This part carries the 16 W, 48 V winding of a hydraulic valve's solenoid, 4,300 turns of 0.22 mm enamelled wire, and the two pins where the winding meets its leads. It stands on the solenoid's steel nose, round a 15 mm tube and inside a can of 31 mm bore, and 51 mm above the nose lies a yoke disc with a 6 mm lead hole 10.5 mm from the axis and, a quarter turn round, a 4.2 mm wide edge notch whose floor is 13.9 mm from the axis. The pins, 1 mm thick, 6 mm long and 3 mm apart, must stay under the lead hole and clear of the yoke while leads are soldered on and the truck shakes; the oil in the tube reaches 80 °C, and 6,000 bobbins are needed a year.

At 6,000 a year a moulding pays, and glass-filled nylon insulates and stays stiff beside a hot coil. The core is 17.4 mm outside. Its bore widens from 15.2 mm in the middle to 15.7 mm at the ends, so a slide can leave each way.

Flanges of 30.6 mm leave 41.8 mm for the wire. Wound to 30 mm, that is 41.8 × 6.3 = 263 mm², and 4,300 × 0.038 = 163 mm² of copper fills 62% of it.

The upper flange ends 7 mm short of the yoke, which makes room for the solder joints. The wire's ends come up through a 3 mm slot opposite the pins. A pad 2.5 mm high grips the pins in 0.94 mm holes, and they end 1 mm under the yoke. A finger 4 mm wide reaches 2 mm into the yoke's notch and keeps the pins below the lead hole. Neck, pad and finger all taper toward the yoke, so the upper slide forms them too.

The neck ends 0.3 mm under the yoke, 50.7 mm above the nose. A moulding of this length can come out 0.2 mm long, and hot it grows about 0.1 mm more than the steel, so a neck of the full 51 mm would hold the yoke off its seat. When shaking lifts the bobbin through this play, the pins still end 0.7 mm under the yoke.

The part in FreeCAD (millimetres):

```python
"""Bobbin. Its neck keeps the room for the solder joints free, and carries the pad of their pins.

Z is the solenoid's axis. The bobbin stands on the nose at z = COIL_Z, not at 0, and the yoke's underside is at YOKE_Z.
"""

from math import radians, tan

import FreeCAD as App
import Part
from FreeCAD import Vector

COIL_Z = 10.5
YOKE_Z = 61.5
BOBBIN_D = 30.6
BOBBIN_CORE = 17.4
BOBBIN_FLANGE = 1.5
BOBBIN_ROUND = 0.4
LEAD_X = 10.5
COIL_END = YOKE_Z - 7
NECK_END = YOKE_Z - 0.3  # a long or hot moulding must not hold the yoke off its seat
PAD_H = 2.5
COIL_PIN_D = 1
COIL_PIN_PITCH = 3
COIL_PINS = [(LEAD_X, side * COIL_PIN_PITCH / 2) for side in (-1, 1)]
KEY_W, KEY_T, KEY_Y = 4, 1.1, 14  # a finger of the bobbin stands in a notch of the yoke, and keeps the pins under the yoke's lead hole


def turned(outline):
    """A solid of revolution about Z, closed to the axis at both ends of its outline."""
    points = [(0, outline[0][1]), *outline, (0, outline[-1][1]), (0, outline[0][1])]
    profile = Part.Face(Part.makePolygon([Vector(r, 0, z) for r, z in points]))
    return profile.revolve(Vector(0, 0, 0), Vector(0, 0, 1), 360)


def rectangle(x0, y0, x1, y1, z, corner):
    """A wire with round corners, at height z."""
    up = Vector(0, 0, 1)
    a0, b0, a1, b1 = x0 + corner, y0 + corner, x1 - corner, y1 - corner
    return Part.Wire([
        Part.makeLine(Vector(a0, y0, z), Vector(a1, y0, z)),
        Part.makeCircle(corner, Vector(a1, b0, z), up, 270, 360),
        Part.makeLine(Vector(x1, b0, z), Vector(x1, b1, z)),
        Part.makeCircle(corner, Vector(a1, b1, z), up, 0, 90),
        Part.makeLine(Vector(a1, y1, z), Vector(a0, y1, z)),
        Part.makeCircle(corner, Vector(a0, b1, z), up, 90, 180),
        Part.makeLine(Vector(x0, b1, z), Vector(x0, b0, z)),
        Part.makeCircle(corner, Vector(a0, b0, z), up, 180, 270),
    ])


def prism(x0, y0, x1, y1, z0, z1, corner, taper):
    """An upright block with round corners, that narrows towards its top by the taper in degrees."""
    inset = (z1 - z0) * tan(radians(taper))
    bottom = rectangle(x0, y0, x1, y1, z0, corner)
    top = rectangle(x0 + inset, y0 + inset, x1 - inset, y1 - inset, z1, corner - inset)
    return Part.makeLoft([bottom, top], True, True)


def bobbin_bore():
    return turned([(7.85, COIL_Z), (7.6, (COIL_Z + YOKE_Z) / 2), (7.85, YOKE_Z)])


rim, core, root = BOBBIN_D / 2, BOBBIN_CORE / 2, BOBBIN_FLANGE - BOBBIN_ROUND
bobbin = turned([(rim, COIL_Z), (rim, COIL_Z + 1), (core, COIL_Z + root), (core, COIL_END - root),
                 (rim, COIL_END - 1), (rim, COIL_END), (core + 0.3, COIL_END), (core + 0.1, NECK_END)])
core_ends = [e for e in bobbin.Edges
             if isinstance(e.Curve, Part.Circle) and abs(e.Curve.Radius - core) < 0.01]
bobbin = bobbin.makeFillet(BOBBIN_ROUND, core_ends)

pad = prism(0, -COIL_PIN_PITCH, LEAD_X + 1.5, COIL_PIN_PITCH, COIL_END, COIL_END + PAD_H, 1, 1)
bobbin = bobbin.fuse(pad).removeSplitter()
# the foot of the neck and the pad, on the upper flange
foot = [e for e in bobbin.Edges
        if abs(e.CenterOfMass.z - COIL_END) < 0.01 and e.BoundBox.ZLength < 0.01 and e.BoundBox.XMax < rim - 1]
bobbin = bobbin.makeFillet(BOBBIN_ROUND, foot)

key = prism(-KEY_W / 2, KEY_Y, KEY_W / 2, KEY_Y + KEY_T, COIL_END, YOKE_Z + 2, 0.3, 0.5)
bobbin = bobbin.fuse(key).removeSplitter()
bobbin = bobbin.cut(bobbin_bore())
for x, y in COIL_PINS:
    bobbin = bobbin.cut(Part.makeCylinder((COIL_PIN_D - 0.06) / 2, PAD_H, Vector(x, y, COIL_END)))
# the winding's ends pass this slot, and go round the neck, one each way
slot = Part.makeBox(11.5, 3, 2 * BOBBIN_FLANGE, Vector(-rim - 11.5 / 2, -3 / 2, COIL_END - BOBBIN_FLANGE))
bobbin = bobbin.cut(slot)

result = bobbin
Part.show(result)
```
